- Wets the floor evenly across a scrubbing brush 506 mm wide.
- Datum: middle of the part's axis, 33 mm above the floor.
- It spans two end plates whose inner faces stand at x ±260. Each plate has a 6.6 mm hole on the axis for an M6 screw, which reaches 8 mm past the plate.
- Two 66 mm rollers turn alongside, their axes 44 mm ahead and 44 mm behind at the same height.
- Water arrives from above at x −66 through an M5 hose fitting: 80 to 150 ml/min, strained to 0.2 mm, with detergent.
- The machine may lean sideways by 1 degree.
- Quantity: 2,000 a year.

The rollers leave a 22 mm gap, and a 10 mm tube keeps 6 mm from each. It is sawn to 520 mm from aluminium tube with a 5 mm bore. That bore is the tapping size for M6, so each end is threaded directly, and the screw that holds the bar also plugs it, with thread sealant.

Twelve jets at 42 mm pitch put the outer ones 22 mm from the brush's edges, about half a pitch.

Jet size decides whether they run evenly. At 150 ml/min each 0.6 mm jet passes 0.74 m/s, which takes about 700 Pa. At 80 ml/min it takes only 200 Pa, so a leaning machine then wets less evenly. A 1 degree lean changes the head by 8 mm, or 80 Pa, from one end jet to the other. Jets of 1.2 mm would need only 44 Pa, and the high end would get little water.

The tube is anodised against the detergent, but that protects only its outside. Without a cathode inside, the film reaches little further than the ends of a bore 104 diameters long. The rest stays bare, and what an alkaline detergent eats off it can block the jets. So the detergent must be neutral, pH 6 to 8, and the label at the machine's filler must say so.

The model, in CadQuery:

```python
"""Drip bar. Wets the floor between the rollers; a screw with thread sealant plugs each end. The jets are small, so that all twelve run at 0.15 l/min."""

import cadquery as cq

WAYS = {"water": (-66, -181)}  # only the first number of "water" is used here: x of the hose fitting
DECK_X = 260
DRIP_D, DRIP_BORE, DRIP_JETS, DRIP_PITCH, JET_D = 10, 5, 12, 42, 0.6


def tapped(body, d, start, depth):
    """A blind threaded hole, with its drilled run-out."""
    core = {3: 2.5, 4: 3.3, 5: 4.2, 6: 5}[d]
    top = cq.Workplane("XY", origin=start)
    thread = top.circle(d / 2).extrude(-depth)
    run_out = top.circle(core / 2).extrude(-(depth + 3 * (d - core)))
    return body.cut(thread).cut(run_out)


bar_end = cq.Plane(origin=(-DECK_X, 0, 0), xDir=(0, 0, 1), normal=(1, 0, 0))
bar = cq.Workplane(bar_end).circle(DRIP_D / 2).circle(DRIP_BORE / 2).extrude(2 * DECK_X)

for s in (1, -1):
    bar = bar.cut(cq.Workplane("YZ", origin=(s * DECK_X, 0, 0)).circle(6 / 2).extrude(-s * 11))

drip_jets = (
    cq.Workplane("XY")
    .rarray(DRIP_PITCH, 1, DRIP_JETS, 1)
    .circle(JET_D / 2)
    .extrude(-DRIP_D)
)
bar = bar.cut(drip_jets)
bar = tapped(bar, 5, (WAYS["water"][0], 0, DRIP_D / 2), 5.5)

result = bar
```
